This rod links the piston of a small oil shock to the eye at its lower end, on an indoor robot. With the shock fully out, measure from the floor inside the tube. A 0.6 mm clip rests on that floor, then come a 3 mm thick piston with a 3.05 mm bore and a second clip. Below the floor the rod slides through an O-ring for a 3 mm rod and a guide bored 3.05 mm. It then screws through a spring seat, 41 to 44 mm down, into an eye tapped M3 and 5 mm deep from there. The shock closes by up to 32 mm, and the tube's top is 38 mm above the floor. The spring pushes on seat and eye directly, which leaves the rod the damping force and a 25 N pull at full extension. We use 2,400 a year.

The seal runs on this surface, so I want a smooth, rust-free rod that also threads easily: 3 mm stainless 303, sawn to length, turned at the ends and polished.

Two grooves, 2.3 mm across and 0.65 wide, hold the clips, with 3 mm between their inner sides for the piston. The neck in a groove has 4.2 mm² of steel, so the 25 N pull gives 6 MPa.

Length is tight at the top. The rod ends 5.2 mm above the tube's floor, 0.95 mm past the upper groove, which is just enough land for the clip. Closed by 32 mm it reaches 37.2, which leaves 0.8 mm under the cap.

At the bottom an M3 thread 8 mm long passes through the seat and 4 mm into the eye. Seat and eye are tightened against each other, so the rod needs no flats or pin. Overall it is 53.2 mm long, with 0.3 mm chamfers that lead it through the O-ring.

The model, in build123d:

```python
"""Shock rod. z = 0 is the middle of the shock's upper eye, 47 above the floor inside the tube; the rod's threaded end points down."""

from build123d import *

RUN_PLAY = 0.05
TUBE_FLOOR = -47
ROD_D = 3
ROD_GROOVE = 2.3
CLIP_T = 0.6
PISTON_T = 3
PISTON_Z = TUBE_FLOOR + CLIP_T
ROD_TOP, ROD_END = PISTON_Z + PISTON_T + CLIP_T + 1, -95


def stepped(*steps):
    """Half section for a revolve about z, from steps of (diameter, z from, z to)."""
    with BuildSketch(Plane.XZ) as half:
        for d, z0, z1 in steps:
            with Locations((0, min(z0, z1))):
                Rectangle(d / 2, abs(z1 - z0), align=(Align.MIN, Align.MIN))
    return half.sketch


def rims(part, *circles):
    """The round edges about z at (diameter, z)."""
    return [e for e in part.edges().filter_by(GeomType.CIRCLE) for d, z in circles
            if abs(2 * e.radius - d) < 1e-3 and (e.arc_center - Vector(0, 0, z)).length < 1e-3]


ROD_GROOVES = [PISTON_Z - CLIP_T - RUN_PLAY, PISTON_Z + PISTON_T]

with BuildPart() as rod:
    revolve(stepped((ROD_D, ROD_TOP, ROD_END)), Axis.Z)
    chamfer(rims(rod, (ROD_D, ROD_TOP), (ROD_D, ROD_END)), 0.3)
    for z in ROD_GROOVES:  # for DIN 6799 clips
        with BuildSketch(Plane.XZ):
            with Locations((ROD_GROOVE / 2, z)):
                Rectangle(ROD_D, CLIP_T + RUN_PLAY, align=(Align.MIN, Align.MIN))
        revolve(axis=Axis.Z, mode=Mode.SUBTRACT)

result = rod.part
```
